Design the replaceable tip that shuts a small gas valve. It hangs on a steel stem and is pressed by hand into a steel seat.

Take the stem's end face as datum. The stem has a pocket there, 5 mm across and 5 mm deep, crossed by a 2 mm pin whose centre lies 2.2 mm behind the face. The seat is a 5 mm bore that opens in a 90° cone to 8 mm. With the valve shut, the cone's narrow edge lies 3 mm in front of the datum.

The knob can press with 300 N, and the pin must not carry that thrust. The tip must close tightly on a plain machined seat, without lapping. It meets argon, nitrogen, oxygen and metal-organic vapour at 80 °C, or 95 °C if the heater's control fails, and pressures down to 1 mbar. It stays in the valve when the reactor is baked out at 150 °C. There are two valves per reactor, so 40 tips a year.

A steel tip would need lapping to its seat, so the tip must be the softer partner, yet hold its shape when warm. On the seat's cone 300 N bear on a projected area of π × (4² - 2.5²) = 31 mm², about 10 MPa. PTFE would creep under that at 80 °C; PEEK carries it. The bake at 150 °C is above PEEK's glass transition, about 143 °C, where a pressed tip would creep too; so both valves must stand open during the bake, with their inlets closed off upstream. The tip is turned from rod.

Its nose is a 90° cone from 5 to 9 mm, so it covers the whole seat. Behind it a flat shoulder rests on the stem's face, on the 44 mm² outside the pocket: 300 / 44 = 7 MPa.

Two clearances keep the thrust on that shoulder. The shank is 4.7 mm long in a 5 mm pocket, and its cross hole is 2.3 mm for a 2 mm pin. The shank's 4.9 mm diameter also leaves a little side play, with which the cone finds the seat's centre.

The part in CadQuery (millimetres):

```python
"""Valve tip. A 90 degree cone that shuts the seat. It hangs loosely on its pin, so that its shoulder, at z = 0, takes the thrust."""

import cadquery as cq

SLIP = 0.1
LIP_EDGE = 0.3
SEAT_BORE = 5
POPPET_POCKET = 5
VALVE_TIP_D, VALVE_TIP_H, VALVE_TIP_SHANK = 9, 3, 4.7
TIP_PIN = dict(d=2, length=14, wall=0.4, slot=0.2, spring=0.05, play=0.3, z=2.2)  # ISO 8752


def half_section(*points):
    """A face through (radius, height) points, to be revolved about z."""
    return cq.Workplane("XZ").polyline(points).close()


r, nose = VALVE_TIP_D / 2, SEAT_BORE / 2
shank = cq.Workplane("XY").circle((POPPET_POCKET - SLIP) / 2).extrude(VALVE_TIP_SHANK)
pin_hole = (
    cq.Workplane("XZ")
    .center(0, TIP_PIN["z"])
    .circle((TIP_PIN["d"] + TIP_PIN["play"]) / 2)
    .extrude(POPPET_POCKET, both=True)
)
tip = (
    half_section((0, -VALVE_TIP_H), (nose, -VALVE_TIP_H), (r, r - nose - VALVE_TIP_H), (r, 0), (0, 0))
    .revolve(360, (0, 0, 0), (0, 1, 0))
    .union(shank)
    .faces(">Z")
    .edges()
    .chamfer(LIP_EDGE)
    .cut(pin_hole)
)

result = tip
```
